A mobile downdraft welding table has a filter cabinet with a door at the front, so its rear panel must keep the two side walls square. Datum: the middle of the width, the cabinet's foot and its rear plane.

- The cabinet is 534 mm high and 664 wide outside. Its side walls are 1.5 mm thick, with inward flanges: 30 mm at the rear and top, 60 at the foot.
- Gaskets lie 32 to 48 mm ahead of the rear plane. The panel presses the lower one, between the side walls' feet, and leaves the upper uncovered.
- Two decks, 2 mm thick, have their tops at 46 and 409 mm. Each has rear tabs from x = ±303.8 to ±326.5, by which the panel sets its height.
- Filter stops are attached to its inside and pushed with about 40 N.

People may push sideways with 200 N at the top of the table's screens. Make 400 a year.

As the front is a door, the rear panel takes the sideways push in shear. That is only 200 N / (607 × 1.5 mm) = 0.2 MPa across its narrowest part, so 1.5 mm DC01 will do, laser cut, folded and powder coated.

The panel is 658 mm wide and lies inside the side walls' rear flanges. It laps each by 27 mm, which leaves room for welds.

Its top flange ends 30 mm ahead of the rear plane, 2 mm short of the upper gasket. The foot reaches 60 mm and covers the lower gasket with 12 mm to spare. Both fit between the side walls' flanges with 0.2 mm at each end, so all of them lie level on the joint.

Four notches, 25.4 mm long and 2.2 mm high, open to the panel's edges and take the decks' tabs. They set both decks' heights before welding. They begin 303.6 mm from the middle, where the side walls' flanges cover them from behind.

CAD program (build123d, mm):

```python
"""Filter back. The cabinet's rear plane is y = 316, and its front lies toward -y."""

from collections import namedtuple
from math import radians, sin, tan
from build123d import *

SHEET = 1.5
DECK = 2
SEAM = 0.2  # between folded edges that are welded
HALF_W = 332
BACK_Y = 316
FILTER_H = 534
JAMB, TOP_FLANGE, FOOT_FLANGE = 30, 30, 60
SILL_H = 46
SHELF_H = 409


def corners(u0, u1, v0, v1):
    """A rectangle whose sides are LOW, RIGHT, HIGH and LEFT, in that order."""
    return [(u0, v0), (u1, v0), (u1, v1), (u0, v1)]


LOW, RIGHT, HIGH, LEFT = range(4)
Leg = namedtuple("Leg", "length turn short", defaults=(90, (None, None)))


def flange(root, legs, spans, t):
    """Folds that follow each other. root has x along the edge, y off the sheet and z through it; a span is the start and end of the bend, of the flat's root and of its tip."""
    solids = []
    for k, (leg, (bend, foot, tip)) in enumerate(zip(legs, spans)):
        hinge = Axis(root.from_local_coords((0, 0, 2 * t if leg.turn > 0 else -t)), root.x_dir * (1 if leg.turn > 0 else -1))
        section = Face(Wire.make_polygon([root.from_local_coords((x, 0, z)) for x, z in corners(*bend, 0, t)]))
        solids.append(Solid.revolve(section, abs(leg.turn), hinge))
        root = Plane(hinge.position + (root.origin - hinge.position).rotate(Axis((0, 0, 0), hinge.direction), abs(leg.turn)), root.x_dir, root.z_dir.rotate(Axis((0, 0, 0), root.x_dir), leg.turn))
        flat = leg.length - 2 * t * (1 if k == len(legs) - 1 else 2)
        outline = [(foot[0], 0), (foot[1], 0), (tip[1], flat), (tip[0], flat)]
        solids.append(Solid.extrude(Face(Wire.make_polygon([root.from_local_coords(p) for p in outline])), root.z_dir * t))
        root = Plane(root.from_local_coords((0, flat)), root.x_dir, root.z_dir)
    return solids


def folded(plane, outline, flanges, t=SHEET):
    """A sheet whose outside lies on plane, in outside sizes, with flanges {side: legs} folded toward the plane's z.
    Flanges that meet close corner to corner for the weld, and their lips are mitred."""
    points, n = [Vector(p) for p in outline], len(outline)
    ways = [(points[(k + 1) % n] - points[k]).normalized() for k in range(n)]
    back = [2 * t * (k in flanges) for k in range(n)]
    turns = [radians(ways[k - 1].get_angle(ways[k])) for k in range(n)]
    web = [points[k] + (ways[k] * back[k - 1] - ways[k - 1] * back[k]) / sin(turns[k]) for k in range(n)]
    with BuildPart() as part:
        with BuildSketch(plane):
            Polygon(*web, align=None)
        extrude(amount=t)
        for side, legs in flanges.items():
            spans = []
            for k, leg in enumerate(legs):
                ends = []
                for corner, neighbour, way, short in ((side, (side - 1) % n, 1, leg.short[0]), ((side + 1) % n, (side + 1) % n, -1, leg.short[1])):
                    end = ((web[corner] if short is None else points[corner]) - web[side]).dot(ways[side]) + way * (short or 0)
                    other, slope = flanges.get(neighbour, []), tan(turns[corner] / 2)
                    if short is None and other and k == 0:
                        ends.append((end + way * SEAM, *[end - way * (t * slope - SEAM / 2)] * 2))
                    elif short is None and other and leg.turn > 0:
                        mitre = (leg.length - 2 * t) * slope * (len(other) > k)
                        ends.append((end + way * SEAM, end + way * SEAM, end + way * (SEAM + mitre)))
                    else:
                        ends.append((end, end, end))
                spans.append(list(zip(*ends)))
            add(flange(Plane(plane.from_local_coords(web[side]), plane.origin - plane.from_local_coords(ways[side]), plane.z_dir), legs, [[(-a, -b) for a, b in span] for span in spans], t))
    return part.part


BACK_WALL = Plane.XZ.offset(SHEET - BACK_Y)
INNER_X = HALF_W - 2 * SHEET  # where a wall's bends begin


def cabinet_back(height, foot):
    """It laps inside the sides' rear flanges; its own flanges lie between theirs."""
    between = lambda width: (INNER_X - HALF_W + width + SEAM,) * 2
    flanges = {HIGH: [Leg(TOP_FLANGE - SHEET, short=between(TOP_FLANGE))]} | ({LOW: [Leg(foot - SHEET, short=between(foot))]} if foot else {})
    return folded(BACK_WALL, corners(-INNER_X, INNER_X, 0, height), flanges)


TONGUE_X = HALF_W - JAMB - SEAM  # a deck's front fold lies between the jambs
DECK_EAR_X = TONGUE_X + DECK

with BuildPart() as part:
    add(cabinet_back(FILTER_H, FOOT_FLANGE))
    with BuildSketch(BACK_WALL):  # notches for the decks' tabs, which the sides' flanges cover
        with Locations(*[(x, z - DECK / 2) for x in (-INNER_X, INNER_X) for z in (SILL_H, SHELF_H)]):
            Rectangle(2 * (INNER_X - DECK_EAR_X + SEAM), DECK + SEAM)
    extrude(amount=SHEET, mode=Mode.SUBTRACT)

result = part.part
```
